- Datum: z along the axis from the reducer's mounting face.
- This is the turning ring of a crossed roller bearing; it carries a robot arm's output flange.
- Rollers: 44 of 3.5 × 3.4 mm on a 50 mm circle at z 8.1, alternating at ±45°. The worst carries 380 N.
- Fixed ring around it: 51 mm bore.
- Lip seal for a 49 mm shaft, from z 11.5 to 16.5.
- Output flange: seats at z 17.5, with a spigot 37.995 mm across and 2 long, a 38 × 0.6 O-ring at its root, and twelve M3 screws on a 44 mm circle that reach up to 4.5 mm in.
- Through the middle: a thin steel tube, 34.4 mm outside, that flexes 0.2 mm a side. Its toothed end, 35.4 mm across, passes through at assembly.
- Behind: a flexing diaphragm that reaches z 2.4.
- Grease inside. 12,000 a year.

One ring has to be raceway, seal track and threaded flange, so it is 100Cr6 turned from tube, hardened only where something rolls or rubs, and ground there.

The outside is 49 mm for the seal, with a 0.8 mm long lead-in at the front for its lips. The M3 threads come within 1 mm of that surface. The hard skin is therefore held to 0.8 mm, and the threads stay in soft steel. They are 5 mm deep in 6 mm drillings, which end above the groove.

The V-groove has right-angled flanks and a 1 mm relief for the grinding wheel.

The bore is 37 mm: the toothed end passes with 0.8 mm a side, and the tube then has 1.3 mm to flex in. At the front it opens to a ground 38 mm seat, 4 deep, for the spigot, with a shallow recess for the O-ring. The rear face stops at z 3.2, so the diaphragm keeps 0.8 mm of room.

CAD program (FreeCAD, mm):

```python
"""Inner ring."""

from math import radians, sqrt, tan

import FreeCAD as App
import Part
from FreeCAD import Vector

BRIM_T = 2.4
OUTER_W = 14.1
STEP = 7.0
SPLINE_W = 6.0
OUTER_FRONT = BRIM_T + OUTER_W
LENGTH = OUTER_FRONT + STEP
INNER_FRONT = LENGTH - SPLINE_W
INNER_REAR = BRIM_T + 0.8  # room for the diaphragm to flex
EDGE = 0.3  # edge break and lead-in
OUTPUT_PCD = 44.0
OUTPUT_HOLES = 12
SPIGOT_D = 38.0
SCREW_D = 3.0
SCREW_PITCH = 0.5
THREAD_DEPTH, TAP_DRILL_DEPTH, THREAD_SINK = 5.0, 6.0, 3.2
TAP_DRILL = SCREW_D - SCREW_PITCH
DRILL_POINT = 140
ROLLER_PCD = 50.0
ROLLER_D = 3.5
ROLLER_PRELOAD = 0.002  # opposite flanks stand this much closer than a roller is thick
RACEWAY_Z = BRIM_T + 5.7
VEE = (ROLLER_D - ROLLER_PRELOAD) / sqrt(2)  # from the pitch circle to the apex of each V-groove
RELIEF_W = 1.0  # run-out for the grinding wheel at each apex
INNER_BORE, PILOT_DEPTH = 37.0, 4.0
SEAL_BORE = 49.0
SEAL_LEAD = 0.8  # length of the lead-in that the lips pass
SPIGOT_RECESS_D = 39.6
SPIGOT_RECESS_DEPTH = 0.45


def turned(points):
    """The solid of revolution about Z of a half section, given as (radius, height)."""
    outline = [Vector(r, 0, z) for r, z in points]
    face = Part.Face(Part.makePolygon(outline + outline[:1]))
    return face.revolve(Vector(0, 0, 0), Vector(0, 0, 1), 360)


def raceway_section():
    """The V-groove of the crossed roller bearing with its relief, from the bottom up."""
    apex = ROLLER_PCD / 2 - VEE
    rim = SEAL_BORE / 2
    return [
        (rim, RACEWAY_Z - (rim - apex)),
        (apex + RELIEF_W / 2, RACEWAY_Z - RELIEF_W / 2),
        (apex, RACEWAY_Z - RELIEF_W / 2),
        (apex, RACEWAY_Z + RELIEF_W / 2),
        (apex + RELIEF_W / 2, RACEWAY_Z + RELIEF_W / 2),
        (rim, RACEWAY_Z + (rim - apex)),
    ]


def point_length(d):
    return d / 2 / tan(radians(DRILL_POINT / 2))


def tapped_hole():
    """The room of a blind M3 hole, from z = 0 down."""
    return turned([
        (0, 0),
        (0, -TAP_DRILL_DEPTH - point_length(TAP_DRILL)),
        (TAP_DRILL / 2, -TAP_DRILL_DEPTH),
        (TAP_DRILL / 2, -THREAD_DEPTH),
        (SCREW_D / 2, -THREAD_DEPTH),
        (SCREW_D / 2, (SCREW_D - THREAD_SINK) / 2),
        (THREAD_SINK / 2, 0),
    ])


TAPPED_HOLE = tapped_hole()

ring = turned([
    (INNER_BORE / 2, INNER_REAR + EDGE),
    (INNER_BORE / 2 + EDGE, INNER_REAR),
    (SEAL_BORE / 2 - EDGE, INNER_REAR),
    (SEAL_BORE / 2, INNER_REAR + EDGE),
    *raceway_section(),
    (SEAL_BORE / 2, INNER_FRONT - SEAL_LEAD),
    (SEAL_BORE / 2 - EDGE, INNER_FRONT),
    (SPIGOT_RECESS_D / 2, INNER_FRONT),
    (SPIGOT_RECESS_D / 2, INNER_FRONT - SPIGOT_RECESS_DEPTH),
    (SPIGOT_D / 2, INNER_FRONT - SPIGOT_RECESS_DEPTH),
    (SPIGOT_D / 2, INNER_FRONT - PILOT_DEPTH),
    (INNER_BORE / 2, INNER_FRONT - PILOT_DEPTH),
])

first_hole = TAPPED_HOLE.translated(Vector(OUTPUT_PCD / 2, 0, INNER_FRONT))
holes = [first_hole.rotated(Vector(0, 0, 0), Vector(0, 0, 1), i * 360 / OUTPUT_HOLES)
         for i in range(OUTPUT_HOLES)]

result = ring.cut(holes)
Part.show(result)
```
